The table of a milling machine is pushed by a ball nut, and this piece joins the two. The seat under the table can't lie over the nut, because the end stops have to centre the stroke on the spindle.

Take the screw's axis and the middle of the table's seat as datum. The nut's flange face is 56 mm to the rear, its six M6 screws on a 47 mm circle, on each side one level with the axis and one 45° above and below it; the nut's body, 36 mm in diameter, points forward. A stop buffer, 46 mm high over its flange, fixes to a face 6 mm to the rear with two M4 screws 52 mm apart. At the front stop the seat passes over a screw support that rises 20 mm above the axis.

The seat is 60 mm long and 35 mm above the axis, less a 1.5 mm packing. M6 screws come down 34 mm apart along the screw and 44 across; two 4 mm pins stand between them, 44 mm apart. Thrust is 1,350 N, quantity 150 a year.

More than half of the seat lies ahead of the buffer's face, where buffer and support leave only the space above them. The answer is a 50 mm long block round the nut with a flat tongue reaching 36 mm forward at seat height.

The buffer's flange rises 23 mm above the axis and the seat is at 33.5, so the tongue is 10 mm thick. It clears the buffer's flange by 0.5 mm and the support by 3.5. The front pair of seat screws and both pins sit in it, the rear pair in the block.

Thrust tips the piece with 1,350 × 35 = 47 N m, about 1,390 N on the front pair. That pair is 23 mm from the tongue's root: 1,390 × 23 / (60 × 10² / 6) = 32 MPa, low for C45.

It is milled from 60 mm bright square bar and blackened. Three of the bar's sides serve as they come; the seat's side is milled down by 0.5 mm.

The part in CadQuery (millimetres):

```python
"""Y nut housing. Its tongue reaches forward to the table's screws, and passes over the screw support in front.

The origin is on the screw's axis at the nut's flange face, 56 behind the middle of the seat; z points to the rear and y up.
"""

from math import cos, radians, sin
import cadquery as cq

PITCH = {4: 0.7, 6: 1}
TAP_DRILL = {4: 3.3, 6: 5}
LEAD_IN = 0.5
HOUSING_PIN = (4, 12)
NUT_D = 36
NUT_PCD = 47
HOUSING_L = 60
HOUSING_UP = 33.5
HOUSING_HOLES = (34, 44)
Y_HOUSING, Y_HOUSING_BAR, TONGUE_T = (6, 56), 60, 10  # it hangs behind its seat, so that the table's stroke is centred on the spindle
BUFFER_HOLES = 52

SIDES = (-1, 1)


def tap(d, depth, run_out=3):
    """Sizes of a tapped hole for cboreHole. run_out: pitches of drilled hole beyond a thread."""
    return TAP_DRILL[d], d, depth, depth + run_out * PITCH[d]


def ream(d, depth):
    """Sizes of a reamed hole for cboreHole."""
    return d - 0.2, d, depth, depth + 1.5


NUT_SPOTS = [(NUT_PCD / 2 * cos(radians(a)), NUT_PCD / 2 * sin(radians(a))) for a in (-45, 0, 45, 135, 180, 225)]
Y_HOUSING_L, Y_HOUSING_DOWN, TONGUE_TIP = Y_HOUSING[1] - Y_HOUSING[0], 26, Y_HOUSING[1] + HOUSING_L / 2
TONGUE_UNDER = HOUSING_UP - TONGUE_T

flange = cq.Workplane("XY")
seat = cq.Workplane("ZX", origin=(0, HOUSING_UP, -Y_HOUSING[1]))
back = cq.Workplane("back", origin=(0, 0, -Y_HOUSING_L))

# body and tongue
housing = (
    cq.Workplane("YZ")
    .polyline([
        (-Y_HOUSING_DOWN, 0),
        (HOUSING_UP, 0),
        (HOUSING_UP, -TONGUE_TIP),
        (TONGUE_UNDER, -TONGUE_TIP),
        (TONGUE_UNDER, -Y_HOUSING_L),
        (-Y_HOUSING_DOWN, -Y_HOUSING_L),
    ])
    .close()
    .extrude(Y_HOUSING_BAR / 2, both=True)
)

# nut bore
housing = housing.copyWorkplane(flange).hole(NUT_D)
housing = housing.faces(">Z").edges("%CIRCLE").chamfer(LEAD_IN)

# flange screws
housing = housing.copyWorkplane(flange).pushPoints(NUT_SPOTS).cboreHole(*tap(6, 12))

# housing screws
housing = housing.copyWorkplane(seat).rarray(*HOUSING_HOLES, 2, 2).cboreHole(*tap(6, 12))

# pins
housing = (
    housing.copyWorkplane(seat)
    .pushPoints([(0, s * HOUSING_HOLES[1] / 2) for s in SIDES])
    .cboreHole(*ream(HOUSING_PIN[0], HOUSING_PIN[1] / 2))
)

# buffer screws
housing = (
    housing.copyWorkplane(back)
    .pushPoints([(s * BUFFER_HOLES / 2, 0) for s in SIDES])
    .cboreHole(*tap(4, 7))
)

result = housing
```
